- One link of a pinned track for a small indoor robot. Every link is the same, at 8 mm pitch; 282,000 a year.
- Datum: own hinge pin, x from the track's inner edge.
- Pin: 1.2 diameter, 41.8 long, pushed in from x = 0. Its first 4 mm are knurled, 1.32 mean and 1.42 over the crests. The pin must stay fixed in its own link and turn in its neighbour.
- Sprocket discs at x = 2 to 4 and 32 to 34, 20 teeth, 27 tip radius. They push both ways.
- Idler discs at x = 9.5 to 11.5 and 28.5 to 30.5, 24 radius. They must keep the track from slipping sideways.
- Hinges bend 18° on the wheels.
- Pull 7.8 N, with 15.4 N of weight on hard floor or carpet.
- Outer edge no further than x = 45, as the robot is 190 wide.

The quantity calls for moulding, and PA6 is tough and wears well on a steel pin. The mould parts through the pin line, with 3 degrees of draft each way, and a slide on each side cores the holes.

The link is 45 mm wide. Its own hole is 1.3 mm, which the knurl bites. The four fingers have 1.4 mm holes set at 7.9 mm, so a taut track keeps its 8 mm pitch. The inner end is bare knuckle for one sprocket disc, and a window between the last two fingers admits the other. A bar bridges that window 2 mm above the pins, and the teeth pass 0.26 mm below it.

Two horns, 4.5 mm high, run inside the idler discs with 0.5 mm of play. A notched grouser stands 3 mm over the hinge for grip. Pockets in the tread leave a 1.2 mm floor and thin rims, which saves plastic and cooling time.

The model, in FreeCAD:

```python
"""Track link."""

import math

import FreeCAD as App
import Part
from FreeCAD import Vector

PITCH = 8
GROUSER_H = 3  # over the hinge pin
LINK_W, HINGE_L, DRAFT = 45, 42, 3
KNUCKLE_R, HINGE_PLAY = 1.5, 0.2
PIN_SEAT_D, PIN_HOLE_D, PIN_LEAD_IN = 1.3, 1.4, 0.3  # a link holds its own pin, and its fingers turn on the next
PIN_HOLES = ((0, PIN_SEAT_D), (PITCH - 0.1, PIN_HOLE_D))  # y, d: the fingers' holes lie back by their play, so that a taut track keeps its pitch
ROOM_R = KNUCKLE_R + HINGE_PLAY
FLOOR_T, RIM_H, RIM_T, POCKET_ROUND = 1.2, 1.4, 0.75, 0.3
FINGERS = [(4.8, 12.2, 6, 10.4), (14.6, 22.6, 16.4, 20.8), (25, 31.6, 26.6, 30.8), (35.2, 41.6, 36.2, 39.4)]  # root from, to; tip from, to
FINGER_NECK = PITCH - ROOM_R
WEB_L = 5.3
GROUSER_W, GROUSER_ENDS = 2.3, (2, 5)
NOTCHES, NOTCH_W, NOTCH_DEPTH = (9, 19.5, 30), 1.2, 0.5
BAR_Y, BAR_W, BAR_TOP = 3.3, 1.1, 2.8  # bridges the sprocket window, clear of the floor
BAR_Z = 2  # its underside, which the teeth pass 0.3 below
BAR_FEET, BAR_SPAN, BAR_SHOULDER = (30, 36.8), (31.3, 35.5), 35.8
TAB_Y, TAB_H, TAB_POCKET_Y = 1.3, 0.7, 2.3
HORNS, HORN_T, HORN_L, HORN_H, HORN_TIP = (13, 27), 2, 3.4, 4.5, 1.4
HORN_Y = 3.5
GROUSER_MARKS, GROUSER_MARK_D = ((1.3, 2.3), (18.1, 2.8), (39.8, 2.1)), 1.1  # the mould's round pin marks: x, z of the floor
INNER_MARKS, INNER_MARK_Y, INNER_MARK_D, INNER_MARK_DEPTH = (18.6, 38.1), 3.7, 3, 0.1
X_DIR = Vector(1, 0, 0)


def lean(height):
    """How far a drafted wall falls back over that height."""
    return height * math.tan(math.radians(DRAFT))


def polygon(points):
    """A closed wire through the points."""
    return Part.makePolygon(points + points[:1])


def rectangle(x0, y0, x1, y1):
    """The corners of a rectangle, counterclockwise."""
    return [(x0, y0), (x1, y0), (x1, y1), (x0, y1)]


def inset(corners, distance):
    """The corners of a counterclockwise outline, with each side moved inward by distance."""
    points = [Vector(x, y, 0) for x, y in corners]
    moved = []
    for k, point in enumerate(points):
        before = (point - points[k - 1]).normalize()
        after = (points[(k + 1) % len(points)] - point).normalize()
        n0, n1 = Vector(-before.y, before.x, 0), Vector(-after.y, after.x, 0)
        moved.append(point + (n0 + n1) * (distance / (1 + n0.dot(n1))))
    return moved


def drafted(corners, z0, z1, angle=DRAFT):
    """A block from z0 to z1 that has the outline at z = 0, the mould's parting, and walls that lean by angle: inward as they rise."""
    slope = math.tan(math.radians(angle))
    low, high = [[p + Vector(0, 0, z) for p in inset(corners, z * slope)] for z in (z0, z1)]
    sides = [[low[k - 1], low[k], high[k], high[k - 1]] for k in range(len(low))]
    return Part.Solid(Part.Shell([Part.Face(polygon(points)) for points in [low, high] + sides]))


def flank(root, tip, y):
    """Where a finger's side lies at y."""
    return root + (tip - root) * y / FINGER_NECK


def pocket(left, right, y0, y1, rim):
    """The corners of a pocket between two finger sides, each given as (root, tip)."""
    return [(flank(*left, y0) + rim, y0), (flank(*right, y0) - rim, y0), (flank(*right, y1) - rim, y1), (flank(*left, y1) + rim, y1)]


def tread_pockets():
    """One in each finger, two in the web and two in the outer tab."""
    floors = [pocket((root0, tip0), (root1, tip1), KNUCKLE_R, FINGER_NECK - 0.1, RIM_T) for root0, root1, tip0, tip1 in FINGERS]
    floors += [pocket(one[1::2], other[0::2], KNUCKLE_R + 0.1, WEB_L - RIM_T, 0) for one, other in zip(FINGERS[:2], FINGERS[1:3])]
    for x0, x1 in ((FINGERS[3][1] - RIM_T, HINGE_L + HINGE_PLAY), (HINGE_L + HINGE_PLAY + RIM_T, LINK_W - RIM_T)):
        floors.append(pocket((x0, x0), (x1, x1), TAB_POCKET_Y, FINGER_NECK - RIM_T, 0))
    pockets = []
    for corners in floors:
        hollow = drafted(corners, 0, RIM_H, -DRAFT)
        pockets.append(hollow.makeFillet(POCKET_ROUND, [e for e in hollow.Edges if e.CenterOfMass.z < RIM_H - 0.01]))
    return pockets


def link_plate():
    """Four tapered fingers that end in knuckles, a web between the first three, and a low tab at the outer edge."""
    plan = []
    for root0, root1, tip0, tip1 in FINGERS:
        plan.append([(root0, 0), (root1, 0), (tip1, FINGER_NECK), (tip1, PITCH + ROOM_R), (tip0, PITCH + ROOM_R), (tip0, FINGER_NECK)])
    plan.append(rectangle(FINGERS[0][3], 0, FINGERS[2][2], WEB_L))
    tab_plan = rectangle(FINGERS[3][3] - RIM_T, TAB_Y, LINK_W, FINGER_NECK)
    blocks = [drafted(corners, 0, ROOM_R) for corners in plan] + [drafted(corners, -ROOM_R, 0, -DRAFT) for corners in plan]
    fingers = blocks[0].multiFuse(blocks[1:]).removeSplitter()
    tab = [drafted(tab_plan, 0, TAB_H), drafted(tab_plan, -FLOOR_T, 0, -DRAFT)]

    # Side view: floor and rim, with the knuckle at the end
    low = Vector(0, PITCH - math.sqrt(KNUCKLE_R**2 - FLOOR_T**2), -FLOOR_T)
    high = Vector(0, PITCH - math.sqrt(KNUCKLE_R**2 - RIM_H**2), RIM_H)
    knuckle = Part.Arc(low, Vector(0, PITCH + KNUCKLE_R, 0), high).toShape()
    rest = Part.makePolygon([high, Vector(0, 0, RIM_H), Vector(0, 0, -FLOOR_T), low])
    profile = Part.Face(Part.Wire([knuckle] + rest.Edges)).extrude(Vector(HINGE_L, 0, 0))

    plate = fingers.common(profile).multiFuse(tab).removeSplitter()
    return plate.cut(tread_pockets())


def ridge(y, width, length):
    """A drafted rib along x, as high as the grouser."""
    half, top = width / 2, width / 2 - lean(GROUSER_H)
    points = [Vector(0, y - half, 0), Vector(0, y + half, 0), Vector(0, y + top, GROUSER_H), Vector(0, y - top, GROUSER_H)]
    return Part.Face(polygon(points)).extrude(Vector(length, 0, 0))


def crosswise(outline, reach):
    """An outline in x and z, extruded by reach to both sides."""
    return Part.Face(polygon([Vector(x, -reach, z) for x, z in outline])).extrude(Vector(0, 2 * reach, 0))


def grouser_end(x0, x1):
    """The arc that leaves the grouser's top level at x0 and comes down to x1."""
    run, drop = abs(x1 - x0), GROUSER_H - ROOM_R
    radius = (run**2 + drop**2) / (2 * drop)
    half = math.atan2(drop, run)
    middle = Vector(x0 + math.copysign(radius * math.sin(half), x1 - x0), -ROOM_R, GROUSER_H - radius * (1 - math.cos(half)))
    return Part.Arc(Vector(x0, -ROOM_R, GROUSER_H), middle, Vector(x1, -ROOM_R, ROOM_R)).toShape()


def hinge_bar():
    """A link's own knuckles as one bar, with the grouser on it: rounded off at both ends, and notched."""
    bar = Part.makeCylinder(KNUCKLE_R, HINGE_L, Vector(0, 0, 0), X_DIR).fuse(ridge(0, GROUSER_W, HINGE_L)).removeSplitter()
    x0, x1 = GROUSER_ENDS[0], HINGE_L - GROUSER_ENDS[1]
    top = Part.LineSegment(Vector(x0, -ROOM_R, GROUSER_H), Vector(x1, -ROOM_R, GROUSER_H)).toShape()
    outer = grouser_end(x1, HINGE_L - lean(ROOM_R))
    inner = grouser_end(x0, lean(ROOM_R))
    below = [(HINGE_L - lean(ROOM_R), ROOM_R), (HINGE_L, 0), (HINGE_L - lean(ROOM_R), -ROOM_R), (lean(ROOM_R), -ROOM_R), (0, 0), (lean(ROOM_R), ROOM_R)]
    below = Part.makePolygon([Vector(x, -ROOM_R, z) for x, z in below])
    outline = Part.Face(Part.Wire([top, outer] + below.Edges + [inner]))
    bar = bar.common(outline.extrude(Vector(0, 2 * ROOM_R, 0)))
    notches = []
    for x in NOTCHES:
        wide, narrow = NOTCH_W / 2, NOTCH_W / 2 - lean(2 * NOTCH_DEPTH)
        z0, z1 = GROUSER_H - NOTCH_DEPTH, GROUSER_H + NOTCH_DEPTH
        notches.append(crosswise([(x - narrow, z0), (x + narrow, z0), (x + wide, z1), (x - wide, z1)], 2 * ROOM_R))
    return bar.cut(notches)


def finger_rooms():
    """Under the grouser, for the fingers of the link behind."""
    return [drafted(rectangle(tip0 - HINGE_PLAY, -ROOM_R, tip1 + HINGE_PLAY, ROOM_R), -ROOM_R, ROOM_R) for _, _, tip0, tip1 in FINGERS]


def across_window(outline):
    """A rib of the bar's width, with that outline in x and z."""
    return ridge(BAR_Y, BAR_W, LINK_W).common(crosswise(outline, PITCH))


def tooth_way():
    """The opening under the bar."""
    start, end = BAR_SPAN
    return [(start, 0), (end, 0), (end - lean(BAR_Z), BAR_Z), (start + lean(BAR_Z), BAR_Z)]


start, end = BAR_FEET
bar = across_window([(start, 0), *[tooth_way()[k] for k in (0, 3, 2, 1)], (end, 0), (end - lean(RIM_H), RIM_H), (BAR_SHOULDER, BAR_TOP), (start + lean(BAR_TOP), BAR_TOP)])
plate, hinge, rooms = link_plate(), hinge_bar(), finger_rooms()
link = plate.multiFuse([hinge, bar]).removeSplitter()
link = link.cut(rooms)

# Guide horns, which run between the idler's discs
horns = []
for x in HORNS:
    sections = []
    for z, width, length in ((-FLOOR_T, HORN_T, HORN_L), (-FLOOR_T - HORN_H, HORN_T - 2 * lean(HORN_H), HORN_TIP)):
        corners = rectangle(x - width / 2, HORN_Y - length / 2, x + width / 2, HORN_Y + length / 2)
        sections.append(polygon([Vector(px, py, z) for px, py in corners]))
    horns.append(Part.makeLoft(sections, True, True))
link = link.multiFuse(horns).removeSplitter()

# Pin holes, and the lead-in where the pin enters
for y, d in PIN_HOLES:
    link = link.cut(Part.makeCylinder(d / 2, HINGE_L, Vector(0, y, 0), X_DIR))
link = link.cut(Part.makeCone(PIN_SEAT_D / 2 + PIN_LEAD_IN, PIN_SEAT_D / 2, PIN_LEAD_IN, Vector(0, 0, 0), X_DIR))

# Pin marks on the grouser and on the inner face
marks = [Part.makeCone(GROUSER_MARK_D / 2, GROUSER_MARK_D / 2 + lean(1), 1, Vector(x, 0, z)) for x, z in GROUSER_MARKS]
marks += [Part.makeCylinder(INNER_MARK_D / 2, INNER_MARK_DEPTH, Vector(x, INNER_MARK_Y, -FLOOR_T)) for x in INNER_MARKS]
link = link.cut(marks)

result = link
Part.show(result)
```
